Twelve separately wound teeth close into the ring of a servo motor's stator. Each tooth's core is a 26 mm stack of sheets; design the sheet. Datum: the motor's axis, with the tooth along +X.

- The rotor is 29 mm across, with eight poles, and needs an air gap of 0.5.
- The housing's bore is 56.0 and must grip the ring with 0.1 of interference.
- Coil and insulation take the length from 17.0 to 24.2 mm from the axis, and need all the width they can get.
- Each tooth carries 0.14 mWb, reversing at up to 333 Hz.
- A 2 mm pin in the housing, its tip 27 mm from the axis, must fix the ring's angle.
- Stacks must hold together during winding, and must locate on each other when the ring is closed and joined from outside.
- 30.6 million sheets a year, 51 to a stack. The first sheet, under them, is a part of its own: it has 1.2 mm holes right through in place of any dimples, so that it parts from the stack before.

Tens of millions of sheets mean a progressive die. M400-50A, 0.5 mm thick, keeps eddy losses down at 333 Hz and stamps easily.

The sheet is a 30° sector, 30 mm in the bore and 56.1 outside. The tooth is 4.4 wide: 0.14 mWb / (4.4 × 26 mm²) gives 1.2 T, which leaves room for the coil's own field. Its tip widens to 6.2 to gather flux, with about 2 mm open to the next tooth. The yoke is 3.85 thick on the tooth's middle line. Behind the pin's groove, 2.1 wide, 2.65 is left, and half the tooth's flux makes 1.0 T there. The yoke's inner face is flat, so it thins to 3.0 at the seams; the weld's V leaves 2.55 of that, and the same flux makes 1.1 T.

Two dimples, 1.2 across and half sheared by 0.25, lock each sheet in the one below, so stacks leave the die whole. A half-round tongue of 0.55 radius on one seam fits a groove of 0.57 on the next tooth. The outer corners are cut by 0.45, so that two teeth form a V for a laser weld.

The model, in FreeCAD:

```python
"""Stator lamination. Two dimples, half sheared, lock it in the sheet below."""

import math
import FreeCAD as App
import Part
from FreeCAD import Vector

FLANGE = 60
TEETH = 12
SHEET_T = 0.5
STATOR_D = 56
STATOR_BORE = 30
SHRINK = 0.1  # the ring is larger than the frame's bore; with the bore to +-0.01 and the ring to +-0.015, at least 0.024 is left at 100 C
TOOTH_W, TOOTH_FOOT, YOKE_X = 4.4, 16.6, 24.2
TIP_W, TIP_X = 6.2, 15.6
TONGUE_R, TONGUE_AT, SEAM_V = 0.55, 26.4, 0.45
DIMPLE_D, DIMPLE_H, DIMPLE_FIT, DIMPLES = 1.2, 0.25, 0.02, [(18.5, 0), (24.5, 0)]  # they interlock the sheets in the die
DOWEL_D = 2
DOWEL_L = 3
DOWEL_PLAY = 0.1
HALF_PITCH = math.tan(math.pi / TEETH)
CLOCK_W, CLOCK_X = DOWEL_D + DOWEL_PLAY, FLANGE / 2 - DOWEL_L - 1.5 * DOWEL_PLAY  # the dowel's groove


def polar(radius, angle):
    return radius * math.cos(math.radians(angle)), radius * math.sin(math.radians(angle))


def tooth_outline():
    """The motor's axis is z; the tooth lies along x."""
    half = 180 / TEETH
    radius = (STATOR_D + SHRINK) / 2
    points = [
        (TIP_X - 2, TIP_W / 2 - 0.4),
        (TIP_X, TIP_W / 2),
        (TOOTH_FOOT, TOOTH_W / 2),
        (YOKE_X, TOOTH_W / 2),
        (YOKE_X, YOKE_X * HALF_PITCH),
        polar(radius - SEAM_V, half),  # groove for the laser weld
        polar(radius, half - math.degrees(SEAM_V / radius)),
    ]
    upper = [Vector(x, y, 0) for x, y in points]
    lower = [Vector(x, -y, 0) for x, y in points]
    sides = Part.makePolygon(upper[::-1] + lower)
    rim = Part.Arc(lower[-1], Vector(radius, 0, 0), upper[-1]).toShape()
    return Part.Face(Part.Wire(sides.Edges + [rim]))


half = 180 / TEETH
lamination = tooth_outline().extrude(Vector(0, 0, SHEET_T))

tongue = Part.makeCylinder(TONGUE_R, SHEET_T, Vector(*polar(TONGUE_AT, half), 0))
bumps = [Part.makeCylinder((DIMPLE_D + DIMPLE_FIT) / 2, DIMPLE_H, Vector(x, y, -DIMPLE_H)) for x, y in DIMPLES]
lamination = lamination.multiFuse([tongue] + bumps).removeSplitter()

bore = Part.makeCylinder(STATOR_BORE / 2, SHEET_T)
notch = Part.makeCylinder(TONGUE_R + 0.02, SHEET_T, Vector(*polar(TONGUE_AT, -half), 0))
# the winder holds the tooth by this groove, too
groove = Part.makeBox(DOWEL_L, CLOCK_W, SHEET_T, Vector(CLOCK_X, -CLOCK_W / 2, 0))
dimples = [Part.makeCylinder(DIMPLE_D / 2, DIMPLE_H, Vector(x, y, SHEET_T - DIMPLE_H)) for x, y in DIMPLES]
for tool in [bore, notch, groove] + dimples:
    lamination = lamination.cut(tool)

result = lamination.removeSplitter()
Part.show(result)
```
